A robot's cast base has a socket box at the rear, closed by a removable steel connector plate. This part seals the plate to the box. All positions are from the plate's centre, x across and y up.

- The plate is 260 × 154 mm, with corners of 6 mm radius.
- Six M6 screws pass through it into the box, at x = ±121 and y = −58, 0 and 58.
- The box has a flat milled face. Its opening is 224 × 131 mm with 10 mm corners, centred at y = 0.5.
- With the screws set, the plate stands 2 mm off that face.
- Cables and sockets pass through the opening, which must stay clear to within 1 mm of its edge.
- Coolant mist, oil and chips outside; the plate comes off now and then for service.
- 600 a year.

The seal has to fill a 2 mm gap between a milled face and a sheet plate that may bow a little between its screws. A soft sheet follows that bow where a hard one would leak, so I use closed-cell nitrile foam, which resists oil and does not soak up coolant. At 3 mm free thickness it is squeezed by a third.

The outline copies the plate, 260 × 154 mm, so nothing sticks out to be torn. The window is 224 × 131 mm like the opening, but centred on the plate, so it sits 0.5 mm lower. This leaves bands 18 mm wide at the sides and 11.5 mm above and below.

The six screw holes are 6.6 mm and lie in the middle of the side bands, with 5.7 mm of foam on either side. Each screw is therefore sealed from outside and from the box.

A steel-rule die cuts outline, window and holes in one stroke. The 6 and 10 mm corner radii are easy to bend in the rule.

CAD program (FreeCAD, mm):

```python
"""Plate gasket."""

import FreeCAD as App
import Part
from FreeCAD import Vector

CLEAR = {3: 3.4, 4: 4.5, 5: 5.5, 6: 6.6, 8: 9, 10: 11, 12: 13.5, 16: 17.5, 20: 22}

PLATE_SIZE = (260, 154)
PLATE_SCREWS = [(u, v) for u in (-121, 121) for v in (-58, 0, 58)]
GASKET_SHEET = 3
GASKET_WINDOW = (224, 131)


def pad(size, radius, height):
    width, depth = size
    box = Part.makeBox(width, depth, height, Vector(-width / 2, -depth / 2, 0))
    upright = [e for e in box.Edges if e.BoundBox.ZLength > height / 2]
    return box.makeFillet(radius, upright)


# At its free thickness
blank = pad(PLATE_SIZE, 6, GASKET_SHEET)
window = pad(GASKET_WINDOW, 10, GASKET_SHEET)
holes = [Part.makeCylinder(CLEAR[6] / 2, GASKET_SHEET, Vector(x, y, 0)) for x, y in PLATE_SCREWS]

result = blank.cut(window).cut(holes)
Part.show(result)
```
